- Job: joins two rails at a front corner of a hand-pushed machine cart, and passes the wheel's load into the frame.
- Datum: the front outer corner of the 3 mm floor plate, which lies on top. The plate's corner radius is 16 mm.
- Side rail: 50 wide, 70 high, outer face 2 mm in from the side edge; it ends 120 mm from the front edge.
- End rail: same section, 2 mm in from the front edge; it ends 120 mm from the side edge.
- Below: a caster pad of 124 × 116 × 10 mm, centred 63 mm from the front edge and 60 mm from the side edge. Four M10 screw tips on 84 × 76 mm stand 1 mm out of its top.
- Load: up to 500 kg, upright.
- Workshop floor, indoors. 80 a year.

The rails leave a 120 × 120 mm gap, 70 mm high, with a wheel under it. A length of square tube stood on end fills it with one saw cut: 120 × 120 × 5 mm S235, 70 mm long, with a corner radius of 10 mm.

The 16 mm radius of the floor plate above can't be had from stock. Tube of this size has a corner radius of about 10 mm (EN 10219 allows 8 to 12 mm), and sticks out 2.5 mm past a plate corner of 16 mm. The plate's designer is therefore asked to cut that corner to a radius of 10 mm too.

Standing upright, its four walls take the wheel's load from the pad and pass it into the two rails through their welds. The section is about 2,240 mm², so 4.9 kN presses it with 2.2 MPa. Should one rail take it all, the 70 × 5 mm wall behind that rail is sheared with 14 MPa. The wall is therefore thick for the sake of welding, not strength. Its flat sides give both rails a face to be welded to, except over their outer 8 mm, where the tube's radius falls away. At the rail's outer face this leaves a gap of 4 mm, which is filled with weld. A 16 mm radius would leave 8 mm there, too wide to weld.

The open middle leaves room for the caster's screw tips, so the pad can be tapped right through. A solid block would need pockets there and weigh far more. The corner is powder coated with the welded frame.

The model, in FreeCAD:

```python
"""Front corner. The origin is the middle of the tube's lower end, 60 mm in from the floor plate's front and side edges; z points up, and the plate lies on z = 70."""

import FreeCAD as App
import Part
from FreeCAD import Vector

RAIL_H = 70
CORNER_W = 120
CORNER_R = 10  # as stock tube has it


def rounded_box(w, h, length, r):
    box = Part.makeBox(w, h, length, Vector(-w / 2, -h / 2, 0))
    upright = [e for e in box.Edges if abs(e.CenterOfMass.z - length / 2) < 0.01]
    return box.makeFillet(r, upright)


def box_tube(w, h, wall, length, r):
    """Hollow section along z from 0, w along x."""
    outside = rounded_box(w, h, length, r)
    inside = rounded_box(w - 2 * wall, h - 2 * wall, length, r - wall)
    return outside.cut(inside)


def make_front_corner():
    return box_tube(CORNER_W, CORNER_W, 5, RAIL_H, CORNER_R)


result = make_front_corner()
Part.show(result)
```
